A suction cup's soft sealing lip wears out and is replaced by hand. This part holds the lip on the cup's bellows. Datum: the lip's free edge z = 0, z up.

- Lip: silicone, with a flat ring 1.5 mm thick, bore 18 mm, top at z 4.5.
- Bellows: its foot rests on the ring. The foot's mouth is 25.2 mm at z 4.5 and narrows to 22 mm from z 7.2 to 7.9, where it opens into a fold 31 mm wide.
- A thumb must be able to push the part into the bellows. It should hold beyond 25 N, where the lip is expected to let go of the load.
- When the cup is pressed flat, metal comes down to z 15.5.
- Air passes through the middle at 13 l/min, and so must a 4 mm hexagon key.
- It stays above z 0. 13,800 a year.

Both neighbours are rubber and can stretch, so this part can be rigid and need no screws. Acetal is stiff and, wetted with alcohol, slides easily into silicone, which grips it when dry. At 13,800 a year it is injected between two slides, which form the groove and the barb.

The lip sits in a groove 18.4 mm across and 1.2 mm wide, which stretches its bore and squeezes the ring 20%. The groove is 2 mm deep on its shallower side, so that the lip stays in when a load is torn off. Below it a flange of 24.5 mm supports the ring; its underside is at z 1.8.

Above, a 22.4 mm seat stretches the narrow end of the bellows' foot, from about z 6.9 to 7.9; below that the foot's mouth stands clear of it, by up to 1.4 mm a side. The barb is 24.6 mm across with a square underside, 0.8 mm past the point where the foot opens. From there the outside tapers to 21.2 mm at z 12, less than the foot's bore, to start the push. The middle bore narrows from 9 to 8.7 mm. The holding force is to be tested.

The part in build123d (millimetres):

```python
"""Retainer."""

from math import radians, sin, tan
from build123d import *

LIP_H = 4.5
LIP_T = 1.5
LIP_BORE = 18  # the retainer's groove is so deep that the lip stays in it when a load is torn off
COLLAR_BORE = 22
FOLD_D = 35
FOLD_PITCH = 7.5
FOLD_Z = [11 + k * FOLD_PITCH for k in range(4)]
FOLD_ANGLE = 30
FOLD_R = 1.6
FOLD_WALL = 1.4
GRIP = 0.4  # rubber is stretched so much on its seat
LIP_PINCH = 0.3  # the retainer squeezes the lip 20%; it is fitted wet with alcohol
DRAFT = 0.15  # by which a core pin of the small moulds tapers
RETAINER_D = 24.5
RETAINER_BORE = 9
RETAINER_FLANGE = 1.5
RETAINER_WALL, RETAINER_H, RETAINER_TUBE_H, RETAINER_MOUTH = 1.5, 12, 9, 18
RETAINER_BARB, BARB_LAND, OVERTRAVEL = 24.6, 0.4, 0.8


def outline(corners):
    """A face from corners (u, v) or (u, v, radius)."""
    with BuildSketch() as sketch:
        with BuildLine():
            Polyline(*[c[:2] for c in corners], close=True)
        make_face()
        for u, v, radius in (c for c in corners if len(c) > 2):
            fillet(sketch.vertices().sort_by_distance((u, v, 0))[0], radius)
    return sketch.sketch


FOLD_SLOPE = tan(radians(FOLD_ANGLE))
CREST = FOLD_D / 2 + FOLD_R / sin(radians(FOLD_ANGLE)) - FOLD_R  # where the flanks of a fold would meet
HOLLOW = CREST - FOLD_WALL / sin(radians(FOLD_ANGLE))  # where they would meet inside
CATCH_Z = FOLD_Z[0] - (HOLLOW - COLLAR_BORE / 2) * FOLD_SLOPE  # where the collar's bore opens into the first fold
PINCH_Z = LIP_H - LIP_T + LIP_PINCH
RETAINER_Z = PINCH_Z - RETAINER_FLANGE
LIP_SEAT, COLLAR_SEAT = (LIP_BORE + GRIP) / 2, (COLLAR_BORE + GRIP) / 2
BARB_Z = CATCH_Z + OVERTRAVEL  # the barb's square edge bites into the first fold
RETAINER_OUTSIDE = [
    (RETAINER_D / 2, RETAINER_Z, 0.5), (RETAINER_D / 2, PINCH_Z), (LIP_SEAT, PINCH_Z, 0.4), (LIP_SEAT, LIP_H, 0.4), (COLLAR_SEAT, LIP_H),
    (COLLAR_SEAT, BARB_Z, 0.4), (RETAINER_BARB / 2, BARB_Z), (RETAINER_BARB / 2, BARB_Z + BARB_LAND), (COLLAR_BORE / 2 - GRIP, RETAINER_H),
]
RETAINER_INSIDE = [
    (RETAINER_MOUTH / 2, RETAINER_H), (LIP_SEAT - RETAINER_WALL, RETAINER_Z + RETAINER_WALL, 0.5),
    (RETAINER_BORE / 2 + RETAINER_WALL, RETAINER_Z + RETAINER_WALL, 0.5), (RETAINER_BORE / 2 + RETAINER_WALL - DRAFT, RETAINER_TUBE_H),
    (RETAINER_BORE / 2 - DRAFT, RETAINER_TUBE_H),
]

with BuildPart() as retainer:
    with BuildSketch(Plane.XZ):
        add(outline(RETAINER_OUTSIDE + RETAINER_INSIDE + [(RETAINER_BORE / 2, RETAINER_Z, 0.5)]))
    revolve(axis=Axis.Z)

result = retainer.part
```
